- Holds a 25 mm beam-splitter cube of up to 55 g inside an optical chassis, and lets a fitter turn it up to 5° each way until the beam runs true. Then it must stay put.
- Datum: the axis of a 36 mm bore in the chassis's side; z = 0 on that side, positive outward.
- The cube goes in through this bore. Its centre belongs at z = -38, on the light's axis, so its near face lies at -25.5.
- The chassis's side is 54 mm high, with the bore at mid-height. A second, equal bore lies 55 mm beside it.
- Round each bore the chassis has three M3 threads, 7 mm deep, evenly spaced on a 43 mm circle, one of them straight above the axis.
- The bore must end up closed against dust, and stray light should be swallowed.
- The optics move up and down at 10 mm/s; forces are negligible.
- Assembled in a clean room, used at 10 to 35 °C.
- Two cubes per instrument make 80 seats a year.

Turning the cube about the bore's axis is the only adjustment, so the seat is a round plug with a flange. I turn it from aluminium 6061, mill the details and anodise it black against stray light.

The flange lies on the chassis and keeps the cube square. An 8 mm long guide of 35.98 mm centres it in the 36 mm bore; further in, the plug narrows to 30 mm and touches nothing.

At the inner end a square nest, 25.05 mm wide and 1 mm deep, centres the cube while its cement sets. The cube's corners overhang the 30 mm plug, so the nest is four low ridges along its sides. A 22 mm hollow from outside stops 4 mm short of the nest, and that web keeps dust out.

The flange measures 50 mm, which leaves 5 mm to the neighbouring seat. Three curved slots for M3 screws allow 5° each way. A 4 mm slot across the face takes a flat key for turning before the screws are tightened.

CAD program (build123d, mm):

```python
"""Cube seat. A cube is cemented into the nest at its inner end. It is turned by its slot until the beam runs true, and then screwed fast."""

from build123d import *

RIGHT = (1, 0, 0)
BACK = (0, 1, 0)
UP = (0, 0, 1)
FAR = 400  # a cut that runs right through
ALL = (-FAR, FAR)
EDGE = 0.5  # broken edge and lead-in
SLIP, DROP_IN = 0.02, 0.05  # the guide is so much under its bore; the nest so much over the cube
KEY_SLOT = 2  # half the width of the slot for a flat key
CLEARANCE = {2: 2.4, 2.5: 2.9, 3: 3.4, 4: 4.5, 5: 5.5, 6: 6.6, 8: 9}
CHASSIS_HALF = 38
CUBE = 25
SEAT_BORE = 36
SEAT_D = 30
SEAT_FLANGE_D = 50
SEAT_FLANGE_T = 4
SEAT_CIRCLE = 43
SEAT_HOLLOW = (22, -21.5)  # diameter and floor
SEAT_NEST, SEAT_SWING = 1, 5  # the depth of the square nest that centres the cube; degrees that the slots give each way


def about(middle, width):
    return middle - width / 2, middle + width / 2


def both(half):
    return -half, half


def size(span):
    return span[1] - span[0]


CUT = Mode.SUBTRACT


def across(axis, at):
    return {"X": Plane.YZ.offset(at), "Y": Plane.XZ.offset(-at), "Z": Plane.XY.offset(at)}[axis]


def pad(sketch, axis, span, mode=Mode.ADD, place=Location()):
    """Extrudes a sketch along an axis."""
    way = (Rot(*place.orientation) * Pos({"X": RIGHT, "Y": BACK, "Z": UP}[axis])).position
    extrude(place * (across(axis, min(span)) * sketch), abs(size(span)), dir=way, mode=mode)


def outline(*corners):
    """A polygon; a third number rounds that corner."""
    with BuildSketch() as sketch:
        with BuildLine():
            Polyline([corner[:2] for corner in corners], close=True)
        make_face()
        for u, v, *radius in corners:
            if any(radius):
                fillet(sketch.vertices().sort_by_distance((u, v, 0))[0], radius[0])
    return sketch.sketch


def oblong(u, v, r=0):
    return outline((u[0], v[0], r), (u[1], v[0], r), (u[1], v[1], r), (u[0], v[1], r))


def discs(d, *places):
    with BuildSketch() as sketch, Locations(*places or [(0, 0)]):
        Circle(d / 2)
    return sketch.sketch


def block(x, y, z, r=0, axis="Z", mode=Mode.ADD, place=Location()):
    """A box between three spans, with the edges along the axis rounded."""
    u, v, span = {"X": (y, z, x), "Y": (x, z, y), "Z": (x, y, z)}[axis]
    pad(oblong(u, v, r), axis, span, mode, place)


def pocket(x, y, z, r=0, axis="Z", place=Location()):
    block(x, y, z, r, axis, CUT, place)


def bore(d, axis, span, *places, place=Location()):
    pad(discs(d, *places), axis, span, CUT, place)


def turn(*profile, mode=Mode.ADD):
    """Revolves (diameter, z) points about Z; the profile is closed along the axis."""
    points = [(0, profile[0][1]), *[(d / 2, *rest) for d, *rest in profile], (0, profile[-1][1])]
    revolve(Plane.XZ * outline(*points), Axis.Z, mode=mode)


def shaft(start, *steps, edge=EDGE, blend=()):
    """A stepped round along Z with chamfered ends; each step is (diameter, z of its end). The corners in `blend` are rounded."""
    begins = [start + edge, *[z for _, z in steps[:-1]]]
    ends = [*begins[1:], steps[-1][1] - edge]
    flanks = [(d, z, EDGE * ((d, z) in blend)) for (d, _), span in zip(steps, zip(begins, ends)) for z in span]
    turn((steps[0][0] - 2 * edge, start), *flanks, (steps[-1][0] - 2 * edge, steps[-1][1]))


floor = CUBE / 2 - CHASSIS_HALF
with BuildPart() as seat:
    shaft(floor - SEAT_NEST, (SEAT_D, -8), (SEAT_BORE - SLIP, 0), (SEAT_FLANGE_D, SEAT_FLANGE_T))
    pocket(about(0, CUBE + DROP_IN), about(0, CUBE + DROP_IN), (-FAR, floor))
    bore(SEAT_HOLLOW[0], "Z", (SEAT_HOLLOW[1], FAR))
    pocket(ALL, both(KEY_SLOT), (SEAT_FLANGE_T - 1.5, FAR))
    with BuildSketch(), PolarLocations(0, 3, 90):
        SlotArc(Edge.make_circle(SEAT_CIRCLE / 2, start_angle=-SEAT_SWING, end_angle=SEAT_SWING), CLEARANCE[3])
    extrude(amount=SEAT_FLANGE_T, mode=CUT)

result = seat.part
```
